Please design a wheel for a servo's gear train, 5,000 a year. A 9-tooth pinion drives it: module 0.3, 20 degrees, shifted +0.5, at a centre distance of 8.4 mm. The ratio is 47 : 9, with 0.03 mm of backlash, and the wheel gives 0.42 N m at stall.

It sits on a hardened shaft with 12 stub teeth of module 0.3, also shifted +0.5, thinned by 0.0125 mm for backlash, turned down to 4 mm across and 1.3 mm long. Full teeth 4.47 mm across form a stop at one end. At the stop end another wheel turns 0.25 mm away; at the other, a housing floor lies 0.3 mm beyond the stubs, and the shaft's bush, 4 mm across, stands 0.1 mm proud of it. It runs in grease at about 1,000 rpm. The wheel has to go on after both parts are hard.

The stub teeth are there to carry torque, so the wheel's hole is their counterpart. It is drilled 3.4 mm, then broached to twelve tooth spaces with 0.01 mm of play across each tooth and 0.02 to 0.03 mm over the tips. Two hard parts can't be pressed together safely at this size. With this play the wheel slides on, and retaining compound fills the gap. Each flank of the hole follows the stub's involute, set 0.005 mm outward along the arc, in eight short chords. They keep within 0.0005 mm of that curve, so at least 0.0045 mm of play is left on each side along the arc, or 0.004 mm square to the flank. Two straight lines a flank would have the play only at their ends, and near 3.6 mm across they would cut about 0.001 mm into the stub's curved flank.

At stall 0.42 N m puts about 225 N on the stubs. Shared by all twelve that is roughly 55 MPa on their flanks, so the outer teeth set the material: 16MnCr5, case-hardened.

The rim has 47 teeth shifted by -0.5, which keeps the 8.4 mm centres. The wheel is 1.3 mm wide, the full length of the stubs, as the neighbours leave no useful room for more. It is a plain flat disc, turned from bar and hobbed, with both faces ground after hardening so that it runs clear of the next wheel.

The part in build123d (millimetres):

```python
"""Second wheel."""

from collections import namedtuple
from math import acos, cos, degrees, pi, radians, sin, tan
from build123d import *

def polar(radius, angle, centre=(0, 0)):
    return centre[0] + radius * cos(radians(angle)), centre[1] + radius * sin(radians(angle))


EDGE = 0.2
Stage = namedtuple("Stage", "module pinion wheel addendum backlash z0 z1")  # z0 to z1: the wheel's face
FIRST = Stage(0.3, 9, 44, 0.9, 0.03, 5.55, 6.35)
SECOND = Stage(0.3, 9, 47, 0.9, 0.03, 9.9, 11.2)
THIRD = Stage(0.3, 12, 51, 0.95, 0.025, 6.6, 9.65)
LAST = Stage(0.5, 11, 35, 0.95, 0.02, 0.7, 6.35)
PRESSURE_ANGLE, SHIFT, DEDENDUM, ROOT_ROUND = 20, 0.5, 1.25, 0.4  # the last three in modules, as the addendum is
Gear = namedtuple("Gear", "module teeth shift addendum thinning")


def pinion_of(stage):
    return Gear(stage.module, stage.pinion, SHIFT, stage.addendum, stage.backlash / 2)


def wheel_of(stage):
    return Gear(stage.module, stage.wheel, -SHIFT, stage.addendum, stage.backlash / 2)


def tip_r(gear):
    return gear.module * (gear.teeth / 2 + gear.shift + gear.addendum)


def root_r(gear):
    return gear.module * (gear.teeth / 2 + gear.shift - DEDENDUM)


GEAR_PLAY = 0.075  # at each end of a pinion shaft
DECK_BUSH = FIRST.z0 - 0.25
COVER_BUSH = SECOND.z1 + 0.2
JOURNAL_SHORT = 0.15
SECOND_SEAT_D = 4
SECOND_NECK_D = 2.8
SEAT_PLAY, SEAT_TIP_CLEAR, SEAT_ROOT_LAND = 0.01, 0.03, 0.02  # across each tooth, over its tip, and what the broach takes off the drilled hole
SEAT_ROOT_CLEAR = 0.8  # the hole clears the pinion's rounded roots, in modules on the diameter
SEAT_CHORDS = 8  # along each flank of the hole; fewer would cut into the play, as the stub's flank is curved
Bush = namedtuple("Bush", "bore d length press flange_d", defaults=[0])
SMALL_BUSH = Bush(2, 3, 2.1, 0.016, 4)  # second shaft, 150 N and 43 MPa at stall
RUNNING = 0.01


def half_tooth(gear, radius):
    """Half the angle that an involute tooth spans at that radius, in degrees."""
    pressure, pitch_r = radians(PRESSURE_ANGLE), gear.module * gear.teeth / 2
    roll = acos(min(1, pitch_r * cos(pressure) / radius))
    thickness = gear.module * (pi / 2 + 2 * gear.shift * tan(pressure)) - gear.thinning
    return degrees(thickness / (2 * pitch_r) + tan(pressure) - pressure - tan(roll) + roll)


def gear_outline(gear, tip=None):
    """One tooth points along X."""
    foot = root_r(gear) + ROOT_ROUND * gear.module
    radii = foot, (foot + tip_r(gear)) / 2, tip or tip_r(gear)
    flank, pitch = [(r, half_tooth(gear, r)) for r in radii], 360 / gear.teeth
    rise, fall = ([polar(r, side * a) for r, a in flank] for side in (-1, 1))
    with BuildLine(mode=Mode.PRIVATE) as tooth:
        ThreePointArc(rise)
        Line(rise[-1], fall[-1])
        ThreePointArc(fall)
        ThreePointArc(fall[0], polar(root_r(gear), pitch / 2), polar(foot, pitch - flank[0][1]))
    with BuildSketch() as teeth:
        with BuildLine():
            add([edge.rotate(Axis.Z, k * pitch) for k in range(gear.teeth) for edge in tooth.edges()])
        make_face()
    return teeth.sketch


def seat_bore(pinion):
    """The hole that is drilled in a wheel before it is broached."""
    return round(2 * root_r(pinion) + SEAT_ROOT_CLEAR * pinion.module, 1)


def seat_corners(pinion, seat_d):
    """A wheel's toothed hole: close on the flanks of the pinion's stub teeth, clear at their tips and roots."""
    inner, outer = seat_bore(pinion) / 2 + SEAT_ROOT_LAND, seat_d / 2 + SEAT_TIP_CLEAR
    radii = [inner + (outer - inner) * k / SEAT_CHORDS for k in range(SEAT_CHORDS + 1)]
    flank = [(r, half_tooth(pinion, r) + degrees(SEAT_PLAY / 2 / r)) for r in radii]
    tooth = [(r, -a) for r, a in flank] + flank[::-1]
    return [polar(r, 360 * k / pinion.teeth + a) for k in range(pinion.teeth) for r, a in tooth]


def bush_journal(bush):
    return bush.bore - RUNNING, bush.length - JOURNAL_SHORT


Shaft = namedtuple("Shaft", "gear rear front body")
FIRST_TIP, SECOND_TIP, THIRD_TIP = (2 * tip_r(pinion_of(stage)) for stage in (SECOND, THIRD, LAST))
DECK_SHOULDER = DECK_BUSH + GEAR_PLAY
COVER_SHOULDER = COVER_BUSH - GEAR_PLAY
SECOND_SHAFT = Shaft(pinion_of(THIRD), bush_journal(SMALL_BUSH), bush_journal(SMALL_BUSH), [
    (SECOND_NECK_D, DECK_SHOULDER), (SECOND_NECK_D, THIRD.z0), (SECOND_TIP, THIRD.z0), (SECOND_TIP, SECOND.z0), (SECOND_SEAT_D, SECOND.z0),
    (SECOND_SEAT_D, SECOND.z1 - EDGE), (SECOND_SEAT_D - 2 * EDGE, SECOND.z1), (SECOND_NECK_D, SECOND.z1), (SECOND_NECK_D, COVER_SHOULDER),
])
stage = SECOND
pinion = SECOND_SHAFT.gear
seat_d = SECOND_SEAT_D

with BuildPart() as disc:
    with BuildSketch():
        add(gear_outline(wheel_of(stage)))
        Polygon(*seat_corners(pinion, seat_d), align=None, mode=Mode.SUBTRACT)
    extrude(amount=stage.z1 - stage.z0)

result = disc.part
```
